This tray carries the flight controller board on soft mounts in a drone's nose.

- Datum: centre of the board's underside, z up.
- Board: 120 x 72 x 1.6 mm, 3 mm corners, 3.2 mm holes at x ±55.5, y ±31.5. It is varnished, not potted, because its barometer needs air.
- Fixing of the board: four tapping screws 2.9 x 6.5 mm, from above.
- Mounts: four silicone buffers, 15 mm high, with M3 threads, at x ±69, y ±24. They stand on a metal deck which the tray must never touch.
- Water can get in through the fairing when the aircraft is hosed, and must not stand under the board.
- Quantity: 20,000 a year.

Since the board cannot be potted, the tray's work is to hold it firmly and let water go. It is moulded in PA6-GF30, with 1.5 mm walls and 2° of draft.

The screws reach 6.5 - 1.6 = 4.9 mm below the board. The floor is only 2.5 mm down, so each boss runs on through it and ends at z = -6. That gives a 2.4 mm hole with 6 mm of depth.

Four 5 mm drains lie near the corners of the floor, at x ±44, y ±28, so one is low whichever way the nose tips.

The ears sit high, with their undersides at z = 6. On 15 mm buffers this hangs the tray between its mounts and leaves 3 mm between the bosses and the deck for the silicone to give. The rim at z = 8 shields the board's edge.

The part in build123d (millimetres):

```python
"""Flight tray. The board is screwed to four bosses, and the floor drains."""

import math
from build123d import *

CORNER_R = 1  # inside corners of mouldings
BOARD_T = 1.6
BOARD_INSET = 4.5
BOARD_PEG_X = 61
TRAY_WALL = 1.5
TRAY_FLOOR = -2.5
TRAY_EAR_Z = 6
TRAY_RIM = 8
FLIGHT_BOARD = (120, 72, (0, 153), [(69, -24), (69, 24)])
FLIGHT_BOSS_Z = -6
TRAY_DRAINS = [(44, 28), (44, -28)]
CLEAR = {3: 3.4, 4: 4.5, 5: 5.5, 6: 6.6}
UP, DOWN = (0, 0, 1), (0, 0, -1)
SIDES = (1, -1)


def tan(degrees):
    return math.tan(math.radians(degrees))


def both_sides(spots):
    return [(s * x, *rest) for x, *rest in spots for s in SIDES]


def rounded(corners, plane=Plane.XY):
    """A face through corners (u, v), or (u, v, radius) where they are rounded."""
    with BuildSketch(plane) as sketch:
        Polygon(*[c[:2] for c in corners], align=None)
        for u, v, r in (c for c in corners if len(c) > 2):
            fillet(sketch.vertices().sort_by_distance((u, v, 0))[0], r)
    return sketch.sketch


def oblong(x0, x1, y0, y1, *radius):
    return [(x0, y0, *radius), (x1, y0, *radius), (x1, y1, *radius), (x0, y1, *radius)]


def slot(a, b, width, plane=Plane.XY):
    a, b = Vector(a), Vector(b)
    with BuildSketch(plane) as sketch:
        SlotCenterPoint((a + b) / 2, b, width)
    return sketch.sketch


def level(z):
    return Plane.XY.offset(z)


def slab(corners, z0, z1, draft=0.0, mode=Mode.ADD):
    """Extrudes an outline from z0 to z1, narrowing by the draft."""
    extrude(rounded(corners, level(z0)), abs(z1 - z0), dir=UP if z1 > z0 else DOWN, taper=draft, mode=mode)


def rib(a, b, width, z0, z1, draft=1.0, mode=Mode.ADD):
    """A round-ended rib from a to b, as wide as given at z0."""
    loft([slot(a, b, width, level(z0)), slot(a, b, width - 2 * abs(z1 - z0) * tan(draft), level(z1))], mode=mode)


def posts(spots, d, z0, z1, draft=0.0, mode=Mode.ADD):
    """Round bosses or holes, d across at z0 and narrowing toward z1 by the draft."""
    h, planes = abs(z1 - z0), [Plane((x, y, z0), z_dir=(0, 0, z1 - z0)) for x, y in spots]
    add([Solid.make_cone(d / 2, d / 2 - h * tan(draft), h, p) if draft else Solid.make_cylinder(d / 2, h, p) for p in planes], mode=mode)


def holes(spots, d, z0, z1, draft=0.0):
    posts(spots, d, z0, z1, draft, Mode.SUBTRACT)


def board_holes(board, placed=True):
    w, l, (x, y) = board[:3]
    return [(x * placed + sx * min(w / 2 - BOARD_INSET, BOARD_PEG_X), y * placed + sy * (l / 2 - BOARD_INSET)) for sx in SIDES for sy in SIDES]


def tray_ears(board, placed=True):
    (x, y), ears = board[2:]
    return [(x * placed + u, y * placed + v) for u, v in both_sides(ears)]


def round_board(board, out):
    w, l = board[0] / 2 + out, board[1] / 2 + out
    return oblong(-w, w, -l, l, 3 + out)


def tray_room(board, pegs=True):
    """Four bosses set the board above the floor."""
    with BuildPart() as room:
        slab(round_board(board, 1), TRAY_RIM, TRAY_FLOOR, 2)
        fillet(room.edges().group_by(Axis.Z)[0], CORNER_R)
        holes(board_holes(board, False), 6.2, TRAY_FLOOR, 0, 5)
        if pegs:
            holes(board_holes(board, False), 3.1, 0, BOARD_T + 1, 5)
    return room.part


def board_tray(board, pegs=True):
    w, l = board[0] / 2, board[1] / 2
    with BuildPart() as tray:
        slab(round_board(board, 1 + TRAY_WALL), TRAY_RIM, TRAY_FLOOR - TRAY_WALL, 2)
        fillet(tray.edges().group_by(Axis.Z)[0], CORNER_R + TRAY_WALL)
        for x, y in tray_ears(board, False):
            rib((max(-w, min(w, x)), max(-l, y)), (x, y), 9, TRAY_RIM, TRAY_EAR_Z, 5)
        add(tray_room(board, pegs), mode=Mode.SUBTRACT)
        holes(tray_ears(board, False), CLEAR[3] + 0.3, TRAY_EAR_Z, TRAY_RIM, 5)
    return tray.part


screws = board_holes(FLIGHT_BOARD, False)
with BuildPart() as tray:
    add(board_tray(FLIGHT_BOARD, pegs=False))
    posts(screws, 5.8, TRAY_FLOOR - TRAY_WALL, FLIGHT_BOSS_Z, 3)
    holes(screws, 2.4, 0, FLIGHT_BOSS_Z)
    holes(both_sides(TRAY_DRAINS), 5, TRAY_FLOOR, TRAY_FLOOR - TRAY_WALL)

result = tray.part
```
